- Turns a side brush of a floor robot, through an upright spindle, at about 130 rpm.
- Heights from the top of the tower in which the spindle runs; the tower is 10.4 mm across, with a 5.8 mm bore.
- Spindle: shoulder 5.6 mm across at height 0.2. Above it, to height 4.2, an end of 5.4 mm with two flats 4.4 mm apart and a pilot for a 2.3 x 6 mm thread-forming screw.
- Belt: square rubber, 1.4 mm, centred at height 4.1. It comes from a pulley with an 8 mm groove at 316 rpm, 66.5 mm away.
- The belt slips at about 8 N mm on the spindle.
- The pulley also keeps spindle and brush from dropping out of the tower.
- Cover above at height 9.4; screw head 1.9 mm high.
- 400,000 a year.

The speed sets the groove. With the belt's centre 0.7 mm outside its floor, a 21 mm groove gives 316 x 9.4/22.4 = 133 rpm. The belt pulls with only 8/11.2 = 0.7 N more on one side than on the other, so moulded ABS is ample.

The groove is 1.6 mm wide at its floor, 0.2 over the belt, between flanges 23.6 mm across. A 1.4 mm disc and four ribs join rim and hub, which saves plastic and avoids thick sections.

The hub reaches down to the spindle's shoulder. Its socket, 5.5 mm with flats 4.5 mm apart, takes the torque, so the screw only clamps. Being 8.2 mm wide over a 5.8 mm bore, the hub cannot pass into the tower and so holds up the brush. It clears the tower by 0.2 mm until the brush hangs.

The hub's top is at height 5.6 and the screw head ends at 7.5, below the cover. Two slides form the groove.

CAD program (build123d, mm):

```python
"""Brush pulley. Heights are taken from the floor; the tower's top is at TOWER_Z."""

import functools
from math import radians, tan
from build123d import *

THIN = 1.4
DRAFT, FINE_DRAFT = 1.0, 0.6
LEAD = 0.3
SMALL_HOLE = 2.6
TOWER_Z = 46.3
BELT_Z = 50.4
BELT = 1.4
LARGE_PULLEY = 21
JOURNALS, SPINDLE_TOP, SPINDLE_FLAT = (7.6, 5.6), 50.5, 4.4


def lean(height, angle=DRAFT):
    return height * tan(radians(angle))


def profile(points, plane=Plane.XY):
    """A polygon; a third number at a corner is its radius."""
    with BuildSketch() as s:
        Polygon(*[p[:2] for p in points], align=None)
        for x, y, radius in (p for p in points if len(p) > 2):
            fillet(s.vertices().sort_by_distance((x, y, 0))[0], radius)
    return plane * s.sketch


def slab(x0, x1, y0, y1, radius=0):
    with BuildSketch() as s:
        with Locations(((x0 + x1) / 2, (y0 + y1) / 2)):
            RectangleRounded(abs(x1 - x0), abs(y1 - y0), radius) if radius else Rectangle(abs(x1 - x0), abs(y1 - y0))
    return s.sketch


def flatted(d, across, angle=0):
    """A round with two flats."""
    with BuildSketch() as s:
        Circle(d / 2)
        Rectangle(d + 1, across, rotation=angle, mode=Mode.INTERSECT)
    return s.sketch


def turned(points, at=((0, 0),), mode=Mode.ADD, arc=360, middle=(180,)):
    """Revolves a section (radius, height) about upright axes; an arc of it lies about each angle of middle."""
    solid = revolve(profile(points, Plane.XZ), Axis.Z, arc, mode=Mode.PRIVATE)
    add([Pos(*p) * Rot(Z=a - arc / 2) * solid for p in at for a in middle], mode=mode)


def prism(sketches, z0, z1, draft=DRAFT, mode=Mode.ADD):
    """Extrudes a sketch, or a list of them, from z0 up or down to z1, narrowing by the draft."""
    faces = [f for sketch in (sketches if isinstance(sketches, list) else [sketches]) for f in sketch.faces()]
    solids = [extrude(f if f.normal_at().Z > 0 else -f, abs(z1 - z0), taper=draft, mode=Mode.PRIVATE) for f in faces]
    add([Pos(Z=z0) * (s if s.center().Z * (z1 - z0) > 0 else s.mirror(Plane.XY)) for s in solids], mode=mode)


def posts(at, d, z0, z1, draft=FINE_DRAFT, mode=Mode.ADD):
    """Round posts or cored holes that rise or hang from z0, of diameter d at their tip z1."""
    turned([(0, z0), (d / 2 + lean(abs(z1 - z0), draft), z0), (d / 2, z1), (0, z1)], at, mode)


def holes(at, d, z0, z1, draft=0.0, mode=Mode.SUBTRACT):
    """Holes of mean diameter d from their mouth z0, which has a lead-in, to z1."""
    way, taper = (1 if z1 > z0 else -1), lean(abs(z1 - z0), draft) / 2
    turned([(0, z0), (d / 2 + taper + LEAD, z0), (d / 2 + taper, z0 + way * LEAD), (d / 2 - taper, z1), (0, z1)], at, mode)


PULLEY_LOW, PULLEY_TOP = BELT_Z - 2.2, BELT_Z + 2.2


def grooved(d, inner):
    """The section of a pulley for the square belt."""
    r, half = d / 2, BELT / 2 + 0.1
    return [(inner, PULLEY_LOW), (r + 1.3, PULLEY_LOW), (r + 1.3, BELT_Z - half - 0.5), (r, BELT_Z - half), (r, BELT_Z + half), (r + 1.3, BELT_Z + half + 0.5), (r + 1.3, PULLEY_TOP), (inner, PULLEY_TOP)]


@functools.cache
def make_brush_pulley():
    r, low = LARGE_PULLEY / 2, PULLEY_LOW
    with BuildPart() as p:
        turned(grooved(LARGE_PULLEY, r - 1.4))
        posts([(0, 0)], LARGE_PULLEY, low, low + THIN, 0)
        for angle in (0, 90):
            prism(Rot(Z=angle) * slab(-r + 1, r - 1, -0.55, 0.55), low + THIN, SPINDLE_TOP + 1, FINE_DRAFT)
        posts([(0, 0)], 8.2, low, SPINDLE_TOP + THIN)
        posts([(0, 0)], 8.2, low, TOWER_Z + 0.2)
        prism(flatted(JOURNALS[1] - 0.1, SPINDLE_FLAT + 0.1), TOWER_Z + 0.2, SPINDLE_TOP, FINE_DRAFT, Mode.SUBTRACT)
        holes([(0, 0)], SMALL_HOLE, SPINDLE_TOP + THIN, SPINDLE_TOP)
    return p.part


result = make_brush_pulley()
```
